- During assembly of a tracked carrier, one fitter lowers a 6 kg gearbox into the hull and needs both hands for its screws. This part holds the gearbox up meanwhile.
- It stands on the hull's flat floor, 2.5 mm mild steel.
- The gearbox's underside is flat over 96 × 108 mm, and in its final place lies 31.5 mm above the floor's top face.
- The final place is set by a spigot through the hull's wall, which must be free to lift the gearbox slightly. In service the wall carries all load.
- The floor is flat to 53 mm ahead of the gearbox's output axis; there it bends upward.
- The hull is coated after welding. 120 needed yearly.

This is a rest, not a mount, so its height matters and little else. I cut a slice of 80 × 40 × 3 mild steel box tube and weld it to the floor on end. The saw sets the one dimension that counts, and the tube's rim gives a stable seat under the middle of the gearbox without any folding or machining.

The slice is 31.2 long, 0.3 less than the space. The spigot can then lift the gearbox clear as it centres it; a saddle at full height could hold it off its true axis. The coat takes a little of that gap but not all.

Centred under the output axis, the tube reaches 40 mm forward, so it stays 13 mm clear of the floor's bend.

The part in FreeCAD (millimetres):

```python
"""Gearbox saddle."""

import FreeCAD as App
import Part
from FreeCAD import Vector

TUB_T = 2.5
FLOOR_Z = 145
FLOOR_TOP = FLOOR_Z + TUB_T
SPROCKET = (557, 251)
OUTRIGGER = (80, 40, 3)
GEARBOX = 144
SADDLE_H = SPROCKET[1] - GEARBOX / 2 - FLOOR_TOP - 0.3  # the gearbox rests on it until its screws are in


def make_rounded_box(w, h, radius, length):
    box = Part.makeBox(w, h, length, Vector(-w / 2, -h / 2, 0))
    upright = [e for e in box.Edges if abs(e.CenterOfMass.z - length / 2) < 1e-6]
    return box.makeFillet(radius, upright)


def make_box_tube(w, h, wall, length):
    outer = make_rounded_box(w, h, 2 * wall, length)
    inner = make_rounded_box(w - 2 * wall, h - 2 * wall, wall, length)
    return outer.cut(inner)


result = make_box_tube(*OUTRIGGER, SADDLE_H)
Part.show(result)
```
